Three small gearboxes in a floor robot each need this double gear, 1,500,000 a year in all. It turns freely on a fixed 2 mm steel pin between thrust faces 9.4 to 9.5 mm apart. Measured from the face nearer the motor, a 12-tooth acetal pinion of module 0.5 and profile shift +0.3 covers the first 4 mm, its axis 15.0 mm away. A 50-tooth acetal wheel of module 0.6 and shift -0.3 covers 5.2 to 9.2 mm, at 18.9 mm; in two of the gearboxes, beside it on the same axis, toward the motor, is a gear of 11.7 mm outside diameter. The reduction at the first mesh is 4:1. The worst torque on this gear is 0.035 N m, and it runs at up to 1,600 rpm, with little grease and in household damp.

The mates fix the modules; 4:1 from 12 teeth gives 48, and the 18.9 mm centres leave 13 teeth for the small gear. Both mates are acetal, so I mould this one in PA6, because unlike plastics wear less on each other.

The 48 teeth have a shift of -0.3, which balances the pinion and keeps the 15.0 mm centres. The 13 teeth get +0.3, enough to avoid undercut. At 0.035 N m the small gear carries 0.035/0.0039 = 9.0 N; over the 4 mm of the mating wheel that is about 12.5 MPa at the root, with a form factor of 0.3.

The large gear is 3 mm wide and the small one 6 mm, 9 mm in all, so 0.4 to 0.5 mm of end play remains. The large gear's 24.7 mm outside diameter passes the neighbouring gear by 0.7 mm. A shallow ring cored out of its face leaves a 2 mm web and evens the cooling. The bore is 2.1 mm, with a chamfer at each end for the pin.

CAD program (CadQuery, mm):

```python
"""First cluster."""

import math
import cadquery as cq

FIRST_BIG, FIRST_SMALL = (0.5, 48, -0.3), (0.6, 13, 0.3)
FIRST_L = 9
GEAR_PIN = 2
BACKLASH = 0.06  # taken off each tooth


def polar(r, angle):
    return r * math.cos(math.radians(angle)), r * math.sin(math.radians(angle))


def involute(module, count, shift, z=0):
    """A 20 degree spur gear with a tooth on +x."""
    pressure = math.radians(20)
    base, tip, root = (module * r for r in (count / 2 * math.cos(pressure), count / 2 + 1 + shift, count / 2 - 1.25 + shift))

    def flank(r, middle, side):
        roll = math.acos(min(1, base / r))
        half = (math.pi / 2 + 2 * shift * math.tan(pressure) - BACKLASH / module) / count + math.tan(pressure) - pressure - math.tan(roll) + roll
        return polar(r, middle + side * math.degrees(half))

    waist = (max(base, root) + tip) / 2
    wire = cq.Workplane("XY", origin=(0, 0, z)).moveTo(*flank(root, 0, -1))
    for middle in (360 * k / count for k in range(count)):
        wire = (
            wire.threePointArc(flank(waist, middle, -1), flank(tip, middle, -1))
            .lineTo(*flank(tip, middle, 1))
            .threePointArc(flank(waist, middle, 1), flank(root, middle, 1))
            .lineTo(*flank(root, middle + 360 / count, -1))
        )
    return wire.close()


def bore(d, length, size=0.3):
    """A bore along z with a chamfer at each mouth."""
    r = d / 2
    return (
        cq.Workplane("XZ")
        .polyline([(0, 0), (r + size, 0), (r, size), (r, length - size), (r + size, length), (0, length)])
        .close()
        .revolve(360, (0, 0), (0, 1))
    )


def tip_d(gear):
    return gear[0] * (gear[1] + 2 + 2 * gear[2])


def web_relief(gear, hub_d, depth):
    """Coring between a gear's hub and its rim."""
    return cq.Workplane("XY").circle((tip_d(gear) - 8.5 * gear[0]) / 2).circle(hub_d / 2).extrude(depth)


def cluster(big, small, width, length):
    return (
        involute(*big)
        .extrude(width)
        .union(involute(*small, z=width).extrude(length - width))
        .cut(web_relief(big, 6, width - 2))
        .cut(bore(GEAR_PIN + 0.1, length))
    )


result = cluster(FIRST_BIG, FIRST_SMALL, 3, FIRST_L)
```
